In a tracked robot's flipper drive, this piece carries a bronze worm wheel on the flipper's shaft and lets it slip at 70 N m, so that a fall doesn't break the teeth. Measured from its inner end, the wheel lies from 1.5 to 17.5 mm and has a 30° conical bore, 45.6 mm wide at the inner side and 37 mm at the outer. A 3 mm pressure ring follows, with a 30.2 mm opening that has two flats 27.1 mm apart and must turn with this piece. Then come a disc spring of 30.5 mm bore, 3.3 mm high as fitted, and an M30 × 1 nut from 23.8 to 28.8 mm, which together press with 6.7 kN. The shaft is 20 mm, with a 6 mm key, 32 mm long with round ends, whose top lies 12.5 mm from the axis, and a spacer meets the outer end at 34.5 mm. It runs in grease; eight are needed a year.

The wheel must slip on this piece without tearing it, and the key must pass 70 N m, so I turn it from 42CrMo4. The force on the key is 70 / 0.010 = 7 kN. Over 26 mm of straight key and 2.5 mm of depth that is 108 MPa, easy for this steel.

The cone has the wheel's 15° half angle and stops 0.5 mm short of the pressure ring, so the wheel can wear and still seat. Cone, thread and bore come from one chucking, which keeps the wheel true to the shaft.

Behind the cone a 30 mm barrel carries the M30 × 1 thread. Two flats, 27 mm across, run along it and drive the pressure ring, so a slipping wheel can't turn the nut. The thread ends at a 28.5 mm neck, where an M4 set screw opposite the keyway fixes the hub along the shaft. The spring force closes between cone and nut, and none of it reaches the shaft's bearing.

The part in OpenSCAD (millimetres):

```openscad
// Limiter hub. z runs outward from the robot's middle plane, and the hub's inner end lies at z = 13.

$fn = 180;
eps = 0.01;

LEAD_IN = 0.4;      // chamfer on seats and shaft ends
THREAD_LEAD = 0.7;  // where a turned thread starts
WORM_WHEEL_W = 16;
WORM_Y = 22.5;
SHAFT_D = 20;
SHAFT_KEY = [6, 6, 32, 3.5];
LIMITER_Y = [13, 47.5];
LIMITER_CONE_D = 37;  // the cone's small end
LIMITER_ANGLE = 15;
LIMITER_WEAR = 0.5;   // it stops so far short of the ring
LIMITER_BARREL = 30;
LIMITER_FLATS = 27;
LIMITER_NECK = [28.5, 42];
LIMITER_SET_D = 4;

LIMITER_FACE = WORM_Y + WORM_WHEEL_W / 2;

start = LIMITER_Y[0];
end = LIMITER_Y[1];
neck = LIMITER_NECK[0];
neck_from = LIMITER_NECK[1];
shoulder = LIMITER_FACE - LIMITER_WEAR;

function key_top(key, d) = d / 2 - key[3] + key[1];

function cone_d(y) = LIMITER_CONE_D + 2 * (LIMITER_FACE - y) * tan(LIMITER_ANGLE);

// A keyway on the +x side of a bore along z, right through the hub.
module keyway(key, d) {
    width = key[0] + 0.04;
    translate([0, -width / 2, start - 1])
        cube([key_top(key, d) + 0.3, width, end - start + 2]);
}

module cone() {
    rotate_extrude()
        polygon([
            [0, start],
            [cone_d(start + 1) / 2, start],
            [cone_d(start + 1) / 2, start + 1],
            [cone_d(shoulder) / 2, shoulder],
            [0, shoulder]
        ]);
}

// Barrel and threaded neck, with two flats; rooted inside the cone.
module barrel() {
    root = shoulder - 1;
    intersection() {
        rotate_extrude()
            polygon([
                [0, root],
                [LIMITER_BARREL / 2, root],
                [LIMITER_BARREL / 2, neck_from - THREAD_LEAD],
                [neck / 2, neck_from],
                [neck / 2, end],
                [0, end]
            ]);
        translate([-LIMITER_BARREL, -LIMITER_FLATS / 2, root - 1])
            cube([2 * LIMITER_BARREL, LIMITER_FLATS, end - root + 2]);
    }
}

module bore() {
    rotate_extrude()
        polygon([
            [0, start - eps],
            [SHAFT_D / 2, start - eps],
            [SHAFT_D / 2, end - LEAD_IN],
            [SHAFT_D / 2 + LEAD_IN + eps, end + eps],
            [0, end + eps]
        ]);
}

module set_screw_hole() {
    translate([-neck / 2 - eps, 0, neck_from + 2.3])
        rotate([0, 90, 0])
            cylinder(d = LIMITER_SET_D, h = neck / 2 + eps);
}

difference() {
    union() {
        cone();
        barrel();
    }
    bore();
    keyway(SHAFT_KEY, SHAFT_D);
    set_screw_hole();
}
```
